This piece joins a 57 mm square motor to a worm gearbox and keeps the gearbox's oil out of the motor. Measured from the gearbox's end face toward the motor, the motor's flange sits at 15 mm, with a 38.05 mm pilot 1.6 mm high and four M5 screws on a 47.14 mm square. The gearbox offers a 37 mm bore, in which a bearing's outer ring ends 4.5 mm below the face and must keep 0.3 mm of float, and four M5 threads on a 45 mm circle, one straight down. A 20 mm sleeve turns on the axis at 3,000 rpm and reaches 9 mm above the face; a 20 x 30 x 7 lip seal runs on it, and a circlip 26 mm across its eyes turns just outside the bearing. The motor weighs about 0.8 kg and reacts 1.0 N m. We need 20,000 a year.

Three round fits on one axis and a square face suit a die casting in A380, turned from both sides. The spigot is 36.95 mm across and 4.2 mm long, which leaves the bearing its 0.3 mm. An O-ring groove with a 34.6 mm floor squeezes a 1.5 mm ring by a fifth. Inside, the spigot opens to about 31 mm to clear the circlip.

The seal sits in a 30 mm bore behind the 38.1 mm pilot bore, so it can be pressed in from the motor side. The plate is 60 mm square and 9 mm thick, which gives the motor's M5 screws 9 mm of thread in aluminium. The gearbox screws bear 7.5 mm above the end face, so 5 mm heads stay 2.5 mm below the motor's flange.

Four pockets in the motor face thin the corners of the casting. A notch 3 mm wide leads from the lowest screw recess to the underside, so oil that passes the seal drips out there.

CAD program (CadQuery, mm):

```python
"""Adapter."""

import math
import cadquery as cq

END = 40  # output axis to each end face
MOTOR_FACE = 55  # output axis to the motor's flange
DRAFT = 1.5
STOCK = 0.5  # left on the faces that are machined
BOSS_R = 4.6
ADAPTER_PCD, ADAPTER_ANGLES = 45, (0, 90, 180, 270)
LEAD_IN = 0.5
IN_BEARING, IN_BEARING_X = (20, 37, 9), 26.5  # 61904
IN_SEAL, IN_SEAL_Z = (20, 30, 7), 1.5  # DIN 3760
FLOAT = 0.3  # end float of the 61904, each way
SOCKET_CLIP_X = IN_BEARING_X + IN_BEARING[2]
ADAPTER_W, ADAPTER_CORNER, ADAPTER_PLATE_Z = 60, 4.5, 6
ADAPTER_L = MOTOR_FACE - END
ADAPTER_NECK_R, ADAPTER_NECK_Z, ADAPTER_CONE_R = 24.8, 1.8, (27, 28.5)
ADAPTER_SPIGOT_D, ADAPTER_SPIGOT_L = 36.95, END - SOCKET_CLIP_X - FLOAT
ADAPTER_THROAT_D, ADAPTER_RELIEF_D, ADAPTER_RELIEF_Z = 26, 31, -2
ADAPTER_SEAT_Z, ADAPTER_SEAT_D = 7.5, 10  # under the screw heads
O_GROOVE_D = 34.6
O_GROOVE_W = 2
O_GROOVE_Z = -2.1
DRAIN_W, DRAIN_DEEP = 3, 1.5
PILOT_D, PILOT_DEEP, MOTOR_HOLES = 38.1, 6, 47.14  # NEMA 23 face
CAP_DRAFT = 1


def polar(r, degrees):
    return r * math.cos(math.radians(degrees)), r * math.sin(math.radians(degrees))


def turned(points):
    """The points are (radius, z) of a turned piece."""
    return cq.Workplane("XZ").polyline(points).close().revolve(360, (0, 0, 0), (0, 1, 0))


def drilled(thread_d, thread_depth):
    """A hole that goes down from z = 0, countersunk, with its thread plain at the major diameter."""
    mouth = thread_d / 2
    return turned([(0, 1), (mouth + 0.3, 1), (mouth + 0.3, 0), (mouth, -0.3), (mouth, -thread_depth), (0, -thread_depth)])


def groove(d, z, width):
    """A groove of that floor diameter in a shaft, from z up."""
    return turned([(d / 2, z), (d / 2 + 1.5, z), (d / 2 + 1.5, z + width), (d / 2, z + width)])


ADAPTER_HOLES = [polar(ADAPTER_PCD / 2, a) for a in ADAPTER_ANGLES]
CORNERS = [(1, 1), (-1, 1), (-1, -1), (1, -1)]
MOTOR_SCREWS = [(u * MOTOR_HOLES / 2, v * MOTOR_HOLES / 2) for u, v in CORNERS]


def adapter_pocket():
    """One of four lightening pockets in the motor face"""
    wall, rib = ADAPTER_W / 2 - 3, ADAPTER_SEAT_D / 2 + 2.5
    middle = (wall + rib) / 2
    pocket = (
        cq.Sketch()
        .push([(middle, middle)])
        .rect(wall - rib, wall - rib)
        .reset()
        .push([(0, 0)])
        .circle(PILOT_D / 2 + 2.5, mode="s")
        .reset()
        .push([MOTOR_SCREWS[0]])
        .circle(5.4, mode="s")
        .reset()
        .vertices()
        .fillet(1)
    )
    return (
        cq.Workplane("XY", origin=(0, 0, ADAPTER_L + 1))
        .placeSketch(pocket)
        .extrude(ADAPTER_PLATE_Z + 1.5 - ADAPTER_L, taper=2 * DRAFT)
    )


def adapter_drain():
    """Oil that passes the input seal runs out here, under the lowest screw, and not into the motor"""
    outer, inner = -ADAPTER_W / 2 - 2, -ADAPTER_PCD / 2
    return (
        cq.Workplane("XY", origin=(0, 0, ADAPTER_L + 1))
        .center(0, (outer + inner) / 2)
        .rect(DRAIN_W, inner - outer)
        .extrude(-DRAIN_DEEP - 1, taper=2 * DRAFT)
    )


def adapter_outside():
    top, spigot = ADAPTER_L + STOCK, ADAPTER_SPIGOT_D / 2 + STOCK
    width = ADAPTER_W + 0.2
    plate = (
        cq.Workplane("XY", origin=(0, 0, top))
        .placeSketch(cq.Sketch().rect(width, width).vertices().fillet(ADAPTER_CORNER))
        .extrude(ADAPTER_PLATE_Z - top, taper=CAP_DRAFT)
        .faces("<Z")
        .edges()
        .fillet(0.6)
    )
    neck = turned([
        (0, -ADAPTER_SPIGOT_L - STOCK),
        (spigot - 0.1, -ADAPTER_SPIGOT_L - STOCK),
        (spigot + 0.1, -STOCK),
        (ADAPTER_NECK_R, -STOCK),
        (ADAPTER_NECK_R + 0.1, ADAPTER_NECK_Z),
        (ADAPTER_CONE_R[0], ADAPTER_NECK_Z),
        (ADAPTER_CONE_R[1], ADAPTER_PLATE_Z),
        (0, ADAPTER_PLATE_Z),
    ])
    # the second largest circle is the lower rim of the cone
    neck = neck.edges("%CIRCLE").edges(cq.selectors.RadiusNthSelector(-2)).fillet(1.2)
    lugs = (
        cq.Workplane("XY", origin=(0, 0, ADAPTER_NECK_Z + 1.5))
        .pushPoints(ADAPTER_HOLES)
        .circle(BOSS_R - 0.6)
        .extrude(-ADAPTER_NECK_Z - 1.5 - STOCK, taper=DRAFT)
    )
    return plate.union(neck).union(lugs)


ADAPTER_BORE = [
    (PILOT_D / 2 + LEAD_IN, ADAPTER_L),
    (PILOT_D / 2, ADAPTER_L - LEAD_IN),
    (PILOT_D / 2, ADAPTER_L - PILOT_DEEP),
    (IN_SEAL[1] / 2 + LEAD_IN, ADAPTER_L - PILOT_DEEP),
    (IN_SEAL[1] / 2, ADAPTER_L - PILOT_DEEP - LEAD_IN),
    (IN_SEAL[1] / 2, IN_SEAL_Z),
    (ADAPTER_THROAT_D / 2, IN_SEAL_Z),
    (ADAPTER_THROAT_D / 2, ADAPTER_RELIEF_Z),
    (ADAPTER_RELIEF_D / 2 - 0.2, ADAPTER_RELIEF_Z),
    (ADAPTER_RELIEF_D / 2, -ADAPTER_SPIGOT_L - 1),
]
ADAPTER_SPIGOT = [
    (ADAPTER_SPIGOT_D / 2 - 0.4, -ADAPTER_SPIGOT_L),
    (ADAPTER_SPIGOT_D / 2, 0.4 - ADAPTER_SPIGOT_L),
    (ADAPTER_SPIGOT_D / 2, 0),
    (ADAPTER_CONE_R[1], 0),
]

adapter = adapter_outside()

# pockets and drain in the motor face
pocket = adapter_pocket()
for angle in range(0, 360, 90):
    adapter = adapter.cut(pocket.rotate((0, 0, 0), (0, 0, 1), angle))
adapter = adapter.cut(adapter_drain())

# seats for the screw heads
seat_top = ADAPTER_L + 1
seat = turned([
    (0, ADAPTER_SEAT_Z),
    (ADAPTER_SEAT_D / 2, ADAPTER_SEAT_Z),
    (ADAPTER_SEAT_D / 2 + 0.5, seat_top),
    (0, seat_top),
])
for x, y in ADAPTER_HOLES:
    adapter = adapter.cut(seat.translate((x, y, 0)))

# motor face and bore, then spigot and its groove
adapter = adapter.cut(turned([
    (0, ADAPTER_L + 1),
    (ADAPTER_W, ADAPTER_L + 1),
    (ADAPTER_W, ADAPTER_L),
    *ADAPTER_BORE,
    (0, ADAPTER_BORE[-1][1]),
]))
adapter = adapter.cut(turned([
    (0, -ADAPTER_SPIGOT_L),
    *ADAPTER_SPIGOT,
    (ADAPTER_CONE_R[1], -ADAPTER_SPIGOT_L - 1),
    (0, -ADAPTER_SPIGOT_L - 1),
]))
adapter = adapter.cut(groove(O_GROOVE_D, O_GROOVE_Z - O_GROOVE_W / 2, O_GROOVE_W))

# screw holes
adapter = adapter.cut(
    cq.Workplane("XY", origin=(0, 0, ADAPTER_SEAT_Z + 1))
    .pushPoints(ADAPTER_HOLES)
    .circle(5.5 / 2)
    .extrude(-ADAPTER_SEAT_Z - 1.5)
)
motor_hole = drilled(5, ADAPTER_L - ADAPTER_PLATE_Z + 0.5)
for x, y in MOTOR_SCREWS:
    adapter = adapter.cut(motor_hole.translate((x, y, ADAPTER_L)))

result = adapter
```
